A waiter robot is driven by two wheels that run all day on restaurant floors, greasy near the kitchen and mopped daily, and each needs a tread that grips, runs quietly and never creeps on its rim. The aluminium rim is 90 mm in diameter and 32 mm wide, with its edges chamfered 0.5 mm and two grooves 3 mm wide and 1.5 mm deep, 16 mm apart about its middle; the axle stands 53 mm above the floor, the wheel carries 105 N at rest and 157 N over a bump, and the motor can put 3.5 N m through it. Yearly need: 400.

Grease decides the material: natural rubber swells in it, so I use nitrile rubber, NBR. The tyre is pressed and vulcanised directly on to the blasted and primed rim. A stretched-on ring could creep, while here the peak torque pulls with only 3.5 / 0.045 = 78 N over some 9,000 mm² of bond. The rubber also fills both grooves, which hold it sideways.

The axle height gives an outside diameter of 106 mm, so the rubber is 8 mm thick in the middle. The tread is crowned by 1 mm towards each edge, so it touches near the middle of the wheel, and the robot turns on the spot with less scrubbing. The edges are rounded 3 mm. The tread is plain, and the mould parts at its middle, where the diameter is largest, so both halves pull off freely.

The part in build123d (millimetres):

```python
"""Tyre. Oil-proof rubber, vulcanised on to the blasted and primed rim and into its grooves."""

from build123d import *

SIDES = (1, -1)  # outward, inward along the axle
WHEEL_D = 106
WHEEL_W = 32
RIM_D = 90
GROOVE_W, GROOVE_DEEP, GROOVE_PITCH = 3, 1.5, 16


def pair(middle, apart):
    return [middle + side * apart / 2 for side in SIDES]


def rim_outline(middle):
    """The rim from its inner edge to its outer, with the two grooves that key the tyre."""
    rim, floor, (outer, inner) = RIM_D / 2, RIM_D / 2 - GROOVE_DEEP, pair(middle, WHEEL_W)
    grooves = [point for z in pair(middle, GROOVE_PITCH)[::-1] for end, start in [pair(z, GROOVE_W)] for point in ((rim, start), (floor, start), (floor, end), (rim, end))]
    return [(rim - 0.5, inner), (rim, inner + 0.5), *grooves, (rim, outer - 0.5), (rim - 0.5, outer)]


with BuildPart() as tyre:
    with BuildSketch(Plane.XZ) as section:
        with BuildLine():
            ThreePointArc((WHEEL_D / 2 - 1, -WHEEL_W / 2), (WHEEL_D / 2, 0), (WHEEL_D / 2 - 1, WHEEL_W / 2))
            Polyline((WHEEL_D / 2 - 1, WHEEL_W / 2), *rim_outline(0)[::-1], (WHEEL_D / 2 - 1, -WHEEL_W / 2))
        make_face()
        fillet(section.vertices().group_by(Axis.X)[-1], 3)
    revolve(axis=Axis.Z)

result = tyre.part
```
